A cabin on a motion platform wears a fabric skirt, and at three sides something must reach out to carry it. Design the flat arm for one side.

U is the distance from the platform's centre, S the distance along the side from its middle. The arm spans between two end plates, to which it is welded. Their faces run from U 742, S ±420 to U 830, S ±572. A frame beam and its sheet fill everything inside U 673. In the middle the arm carries a screwed-on ledge, held by two M8 screws 20 mm long at U 930, S ±80. The ledge is 12 mm thick and starts at U 910.

Ledge and skirt weigh 5 kg together. The platform rolls and pitches with up to 1200°/s², which at the ledge, 1 m from the centre, adds 21 m/s² to gravity. Up to 20 mm of sag is allowed. Fifteen a year, indoors.

A light load on a long span with generous sag: a flat sheet will do, with no folds or ribs. I laser cut it from 5052-H32, which welds to the end plates, and tap the two M8 holes right through.

The inner edge is straight at U 773, well clear of the frame. From the welded ends the outline runs out to a nose at U 955, 260 mm wide, so the ledge lies on metal around both screws. A triangular opening with rounded corners, 486 mm long and 71 mm deep, removes metal between the edges. At the middle it leaves strips of 51 and 60 mm.

The sheet is 6 mm thick. The load is 5 × 30.8 = 154 N, plus 63 N of its own. Over 1044 mm between the welds that bends the two strips with 73 MPa at most, and the sheet yields at 160. Sag would be 33 mm if the ends could tilt, so the arm relies on its welds. With the ends held it bends by 8 mm. The ledge's load hangs up to 200 mm outside the sheet's middle line, and the twist from that adds about 6 mm: 14 mm in all. Each weld, 114 mm long, then takes 26 N m from the bending and, at right angles to it, 15 N m from the twist, together 30 N m. That makes up to 44 MPa, where the heat has softened the sheet to a yield of some 65. The thread is only 6 mm long, enough for this load.

The part in CadQuery (millimetres):

```python
"""Outrigger."""

import math
import cadquery as cq

SIDES = (-1, 1)

SIN60 = math.sin(math.radians(60))


def to_side(r, t):
    """A point of a corner (outward, across) in the terms of the next side (outward, along)."""
    return r / 2 + t * SIN60, r * SIN60 - t / 2


PILLOW_OUT = 910
CORNER_HALF = 398
SPACER_T = 25
END_T = 10
RIGGER_IN, RIGGER_TIP, RIGGER_TIP_HALF, RIGGER_GAP, RIGGER_GAP_HALF = 773, 955, 130, (824, 895), 270
RIGGER_T, RIGGER_SHEET = CORNER_HALF + SPACER_T + END_T, 6
LUG_SCREW_U = 930
LUG_SCREW_S = 80
LUG_SCREW_D = 8


def mirrored(half):
    """A flat outline from its half above the X axis."""
    points = [(x, -y) for x, y in half if y] + half[::-1]
    return cq.Workplane("XY").polyline(points).close()


LUG_SCREWS = [(LUG_SCREW_U, s * LUG_SCREW_S) for s in SIDES]

root = to_side(2 * (RIGGER_IN - RIGGER_T * SIN60), RIGGER_T)
gap = (
    mirrored([(RIGGER_GAP[0], RIGGER_GAP_HALF), (RIGGER_GAP[1], 0)])
    .extrude(RIGGER_SHEET)
    .edges("|Z")
    .fillet(4)
)
screw_holes = cq.Workplane("XY").pushPoints(LUG_SCREWS).circle(LUG_SCREW_D / 2).extrude(RIGGER_SHEET)

plate = (
    mirrored([root, to_side(PILLOW_OUT, RIGGER_T), (RIGGER_TIP, RIGGER_TIP_HALF)])
    .extrude(RIGGER_SHEET)
    .cut(gap)
    .cut(screw_holes)
)

result = plate
```
